- Floor of a waiter robot's wheeled base. Datum: floor midway between the drive wheels; x left, y rearward, mm. Upper face at z = 28.
- M6 castor posts: (±166, ±158), (±116, ±112). M6 pillars: (±152, −72), (±120, 62).
- Pivot blocks at (±187, −90): M5 screws at offsets (9, 13), (−9, −13); 4 mm pins at (9, −13), (−9, 13).
- M6 spring bolts: (±187, 72). M4 reader screws: (±22, 133).
- Two 6 kg batteries, 181 × 77, at y = ±88.5.
- Gearheads (|x| 123 to 165, |y| to 40) reach down to z = 28 and swing up to 11 lower. Wheels: |x| 199 to 231, radius 53, axle at z = 53. Both leave sideways.
- Castors sweep 63 round (±102, ±205).
- Tape sensor (|x| to 50, y −150 to −130) needs 30 free of iron.
- Loads: 300 N through the pillars; 600 N at one wheel on a sill.
- 120 a year.

Everything in the base hangs on this piece, so one flat plate with all the holes cut in one setting keeps the wheels, posts and pivots true to each other. I laser-cut it from 6 mm steel, with no bends. That thickness gives the M6 spring bolts a thread one diameter deep and the M4 reader screws more. The other screws pass through clearance holes into the pieces above.

The outline comes from what moves. Each side has a bay open to the edge, so that a drive unit slides straight out. It starts at x = 119, 4 mm inside the gearhead, and is 92 mm wide, 6 mm clear on either side. Beyond x = 190 it widens to 112 mm for the tyre. The ends are cut back on a slant to pass the swinging castors by about 3 mm. A notch in the front edge, 160 mm wide and back to y = −100, leaves the tape sensor its 30 mm free of steel.

The part in FreeCAD (millimetres):

```python
"""Bottom plate. Here z = 0 is its lower face, 22 mm above the floor."""

import FreeCAD as App
import Part
from FreeCAD import Vector

SIDES = (1, -1)  # the robot's left (+x), then its right; it faces -y
CLEAR = {3: 3.4, 4: 4.5, 5: 5.5, 6: 6.6, 8: 9}
PIN_D = 4
THICK = 4
PLATE_T = 6
PLATE_R = 3
PLATE = [(0, -100), (80, -100), (80, -139), (131, -139), (161, -171), (178, -171), (207, -106), (207, -56), (190, -56), (190, -46), (119, -46),
         (119, 46), (190, 46), (190, 56), (207, 56), (207, 106), (178, 171), (161, 171), (131, 139), (0, 139)]
PILLARS = [(152, -72), (120, 62)]
CASTOR_POSTS = [(166, -158), (116, -112)]
READER_SCREWS = 44
READER_FOOT_Y = 133
MOTOR_X = 165
PIVOT_Y = -90
PIVOT_L = 40
PIVOT_X = MOTOR_X + (PIVOT_L + THICK) / 2
PIVOT_FEET = (9, 13)
SPRING_AT = (187, 72)


def both_sides(half):
    """A closed outline from its half at +x."""
    return [p for p in half if p[0]] + [p for p in half[-1:] if p[1] != half[-2][1]] + [(-x, y) for x, y in half[::-1] if x] + [p for p in half[:1] if p[1] != half[1][1]]


def both(points):
    """Points at +x, then their mirror images."""
    return [(s * x, y) for s in SIDES for x, y in points]


def both_ends(points):
    """Points at the front left and their mirror images, then the same turned to the rear."""
    return [(s * x, s * y) for s in SIDES for x, y in both(points)]


def pivot_feet(diagonal):
    """The blocks' screws (1) or pins (-1)."""
    return [(side * PIVOT_X + s * PIVOT_FEET[0], PIVOT_Y + s * diagonal * PIVOT_FEET[1]) for side in SIDES for s in SIDES]


def reader_feet():
    return both([(READER_SCREWS / 2, READER_FOOT_Y)])


points = [Vector(x, y, 0) for x, y in both_sides(PLATE)]
face = Part.Face(Part.makePolygon(points + points[:1]))
holes = [
        (CLEAR[6], both(PILLARS) + both_ends(CASTOR_POSTS)), (CLEAR[5], pivot_feet(1)), (PIN_D, pivot_feet(-1)), (4, reader_feet()), (6, both([SPRING_AT]))]

plate = face.extrude(Vector(0, 0, PLATE_T))
corners = [e for e in plate.Edges if e.BoundBox.ZLength > PLATE_T / 2]
plate = plate.makeFillet(PLATE_R, corners)
plate = plate.cut([Part.makeCylinder(d / 2, PLATE_T + 2, Vector(x, y, -1)) for d, places in holes for x, y in places])

result = plate
Part.show(result)
```
